Needed: the fixed housing for the upright shaft on which a robot's head turns.

- Datum: shaft axis, z = 0 on the underside of the 5 mm neck plate it hangs from.
- Plate: bore of 42, and four 3.4 holes on a radius of 25, reached from above.
- Bearings: two 6805 ball bearings, 25 × 37 × 7. The shaft's shoulder rests on the upper one at z +4.
- A gear motor, 32 across, hangs from the same plate with its axis 46 away. The gears' centre distance depends on this part sitting true.
- Load: 5.7 N m of tilting moment, from the overhanging head and a 25 N push on it from behind.
- Slow turning, 90 degrees each way, indoors, no lubrication service.
- 600 a year.

Everything here is round and must run true, so I turn it from aluminium bar. The second end is bored in soft jaws on the finished outside.

The housing is 39 mm long, with a bearing seat 7 mm deep at each end. That puts the bearings' middles 32 mm apart, and the 5.7 N m becomes a pair of 178 N, easy for this size. Between the seats the bore narrows to 34 mm, which gives both outer rings a shoulder. The seats are 36.98 mm, a light press.

A 42 mm spigot, 4 mm high, centres the housing in the plate and so fixes the gear distance. The flange below it is 58 mm across, which leaves 1 mm to the motor. It is 12 mm thick because the M3 holes are blind and drilled 9 mm deep. Below the flange the body shrinks to 46 mm, still with 4.5 mm of wall round the lower bearing.

CAD program (FreeCAD, mm):

```python
"""Pan housing. Here z = 0 is its lower end, and the underside of the neck plate lies at z = 35."""

import math
import FreeCAD as App
import Part
from FreeCAD import Vector

NECK_PLATE_Z = 975
PAN_BEARING = (25, 37, 7)
HOUSING_Z, HOUSING_D, HOUSING_FLANGE, HOUSING_SPIGOT, HOUSING_BOLT_R = 940, 46, (58, 12), (42, 4), 25
PAN_SEAT = PAN_BEARING[1] - 0.02


def tan(degrees):
    return math.tan(math.radians(degrees))


def polar(radius, degrees, centre=(0, 0)):
    return (centre[0] + radius * math.cos(math.radians(degrees)), centre[1] + radius * math.sin(math.radians(degrees)))


def ring(radius, count, start=0, centre=(0, 0)):
    return [polar(radius, start + 360 * k / count, centre) for k in range(count)]


def blind(shape, places, d, depth, core=None, drilled=None):
    """Blind holes under the places, with the drill's point; a thread lies on a deeper core hole."""
    core, drilled = core or d, drilled or depth
    outline = [(0, 0), (d, 0), (d, -depth)]
    if core != d:
        outline.append((core, -depth))
    if drilled != depth:
        outline.append((core, -drilled))
    outline.append((0, -drilled - core / 2 * tan(31)))
    hole = turned(outline).revolve(Vector(0, 0, 0), Vector(0, 0, 1), 360)
    return shape.cut([hole.translated(place) for place in places])


def turned(outline):
    """The section of a turned piece, from rows of (diameter, z)."""
    points = [Vector(d / 2, 0, z) for d, z in outline]
    return Part.Face(Part.makePolygon(points + points[:1]))


def upright(spots, z):
    return [Vector(x, y, z) for x, y in spots]


HOUSING_SCREWS = ring(HOUSING_BOLT_R, 4, 45)
HOUSING_L = NECK_PLATE_Z + HOUSING_SPIGOT[1] - HOUSING_Z
HOUSING_THREAD = (3, 7, 2.5, 9)
HOUSING_SEAT = HOUSING_L - HOUSING_SPIGOT[1]
HOUSING_OUTSIDE = [(HOUSING_D - 1, 0), (HOUSING_D, 0.5), (HOUSING_D, HOUSING_SEAT - HOUSING_FLANGE[1]), (HOUSING_FLANGE[0] - 1, HOUSING_SEAT - HOUSING_FLANGE[1]),
                   (HOUSING_FLANGE[0], HOUSING_SEAT - HOUSING_FLANGE[1] + 0.5), (HOUSING_FLANGE[0], HOUSING_SEAT - 0.5), (HOUSING_FLANGE[0] - 1, HOUSING_SEAT),
                   (HOUSING_SPIGOT[0] - 0.05, HOUSING_SEAT), (HOUSING_SPIGOT[0] - 0.05, HOUSING_L - 0.5), (HOUSING_SPIGOT[0] - 1.05, HOUSING_L)]
HOUSING_INSIDE = [(PAN_BEARING[1] + 1, HOUSING_L), (PAN_SEAT, HOUSING_L - 0.5), (PAN_SEAT, HOUSING_L - PAN_BEARING[2]), (34, HOUSING_L - PAN_BEARING[2]),
                  (34, PAN_BEARING[2]), (PAN_SEAT, PAN_BEARING[2]), (PAN_SEAT, 0.5), (PAN_BEARING[1] + 1, 0)]

p = turned(HOUSING_OUTSIDE + HOUSING_INSIDE).revolve(Vector(0, 0, 0), Vector(0, 0, 1), 360)
p = blind(p, upright(HOUSING_SCREWS, HOUSING_SEAT), *HOUSING_THREAD)

result = p
Part.show(result)
```
